- Overload clutch in a toy's gearbox: it couples a loose gear to its shaft and lets go when a leg is held.
- Wanted slip: about 0.045 N m, in either direction, without wear parts to replace.
- Datum: the gear's flat face, square to the shaft. The gear has an 8.6 mm hole and will be recessed to match this part.
- Shaft: a cross of four ribs, each 2.17 mm wide, 8.4 mm across the tips, 6.35 mm where it is a plain rod. The part slides on it.
- A coil spring, 10.6 mm outside and of 0.8 mm wire, pushes it at the gear with 8.5 N, and 9.2 N when it backs off by 0.6 mm.
- Another gear's teeth pass 8.1 mm from the shaft's axis.
- Greased for life. 50,000 a year.

Slip in both directions asks for symmetrical ramps. Four dogs, 0.6 mm high, taper from 2.7 to 0.6 mm wide, which makes flanks of about 30 degrees. Steeper ones would slip too late; flatter ones would need a stronger spring.

The dogs bear at a mean radius of 5.15 mm. With greased friction of 0.12 they give 9.2 N x 5.15 mm x 0.74 = 35 N mm. Friction on the spline and behind the gear should bring that to about 45, which a test must confirm.

The ring is 12.4 mm across. That gives the spring a full seat and clears the passing teeth by 1.9 mm. It is 2.6 mm thick, and its cross-shaped bore has 0.1 mm of play on the ribs' width, so it slides back freely.

Acetal is stiff and slides well. The mould parts at the clutch face.

The part in CadQuery (millimetres):

```python
"""Clutch ring. Its clutch face lies on z = 0."""

import cadquery as cq

ROD_D = 3.8
LARGE_D = 6.35
LARGE = LARGE_D / ROD_D
ROD_RIB = 1.3  # the shank is a cross of four ribs
SPLINE_D = 8.4
RING_D = 12.4
RING_W = 2.6
DOG = (2.7, 0.6, 0.6)  # foot, top, height: flanks of 30 degrees
DOGS = 4


def dogs(grow):
    """Sloped ridges on z = 0 that ride over when a leg is held."""
    foot, top, high = DOG
    ridge = (
        cq.Workplane("YZ")
        .workplane(offset=SPLINE_D / 2 - 1)
        .polyline([(-foot / 2 - grow, 0), (foot / 2 + grow, 0), (top / 2, high + grow), (-top / 2, high + grow)])
        .close()
        .extrude((RING_D - SPLINE_D) / 2 + 0.8 + 4 * grow)
    )
    return cq.Workplane("XY").polarArray(0, 45, 360, DOGS).eachpoint(lambda loc: ridge.val().moved(loc))


bore = (
    cq.Workplane("XY")
    .circle(LARGE_D / 2 + 0.1)
    .extrude(RING_W, both=True)
    .union(cq.Workplane("XY").rect(SPLINE_D + 0.2, ROD_RIB * LARGE + 0.1).extrude(RING_W, both=True))
    .union(cq.Workplane("XY").rect(ROD_RIB * LARGE + 0.1, SPLINE_D + 0.2).extrude(RING_W, both=True))
)

result = (
    cq.Workplane("XY")
    .circle(RING_D / 2)
    .extrude(-RING_W)
    .union(dogs(0))
    .cut(bore)
    .cut(cq.Workplane("XY").circle(SPLINE_D / 2 + 0.1).extrude(1))
)
```
